This closes the top of a dredging robot's valve box, which holds hydraulics and electronics and must stay dry at 10 m depth.

The box's rim is 580 × 470 mm outside and 62 wide, so the opening is 456 × 346. It has M8 threads on a 490 × 380 rectangle centred on the box, nine equal spaces to each side, 36 in all. A 2 mm rubber gasket of the rim's shape lies between. A lamp and two cameras stand on top, on feet under some of the same screws, and the lifting slings lie on it when slack.

Outside pressure is 0.1 MPa. If an oil pipe bursts inside, a vent holds the pressure there to about 0.1 MPa. Valves and wiring stand close underneath, so it should hardly bow. It is taken off for service. 40 a year.

Water presses the lid onto its gasket, so stiffness matters more than screw force. Treated as a plate resting on the rim's inner edge, 10 mm steel sees 0.42 × 0.1 × 346² / 10² = 50 MPa and bows about 0.5 mm. At 6 mm it would still be strong enough, but it would bow 2.2 mm towards the valves.

From inside, 0.1 MPa on the opening lifts with 0.1 × 456 × 346 = 15.8 kN, or 440 N a screw. The close spacing of 42 to 54 mm is there to press the gasket evenly.

The lid is one flat plate of S355, 580 × 470, with corners of radius 5 to match the rim. It has 36 plain holes of 9 mm and no other opening that could leak. Feet for lamp and cameras use the same holes. Laser cutting makes outline and holes in one operation; then it is painted.

CAD program (FreeCAD, mm):

```python
"""Lid. z runs up from its underside; the box's centre lies at x = 0, y = 205."""

import FreeCAD as App
import Part
from FreeCAD import Vector

CLEAR = {3: 3.4, 5: 5.5, 6: 6.6, 8: 9, 10: 11, 12: 13.5}  # ISO 273


def between(a, b, part):
    return tuple(p + (q - p) * part for p, q in zip(a, b))


def spread(corners, counts):
    """Evenly spaced points round a closed line of corners, so many to each side."""
    return [between(a, b, k / n) for a, b, n in zip(corners, corners[1:] + corners[:1], counts) for k in range(n)]


def rectangle(x0, x1, y0, y1):
    return [(x0, y0), (x1, y0), (x1, y1), (x0, y1)]


BOX_HALF = 290
BOX_FRONT = -30
BOX_REAR = 440
LID_T = 10
LID_R = 5
LID_SCREWS = spread(rectangle(-BOX_HALF + 45, BOX_HALF - 45, BOX_FRONT + 45, BOX_REAR - 45), (9, 9, 9, 9))


def round_holes(points, d, thick):
    return [Part.makeCylinder(d / 2, thick + 2, Vector(x, y, -1)) for x, y in points]


points = LID_SCREWS
d = CLEAR[8]
thick = LID_T

plate = Part.makeBox(2 * BOX_HALF, BOX_REAR - BOX_FRONT, thick, Vector(-BOX_HALF, BOX_FRONT, 0))
corners = [e for e in plate.Edges if abs(e.CenterOfMass.z - thick / 2) < 1e-6]
plate = plate.makeFillet(LID_R, corners)

result = plate.cut(round_holes(points, d, thick))
Part.show(result)
```
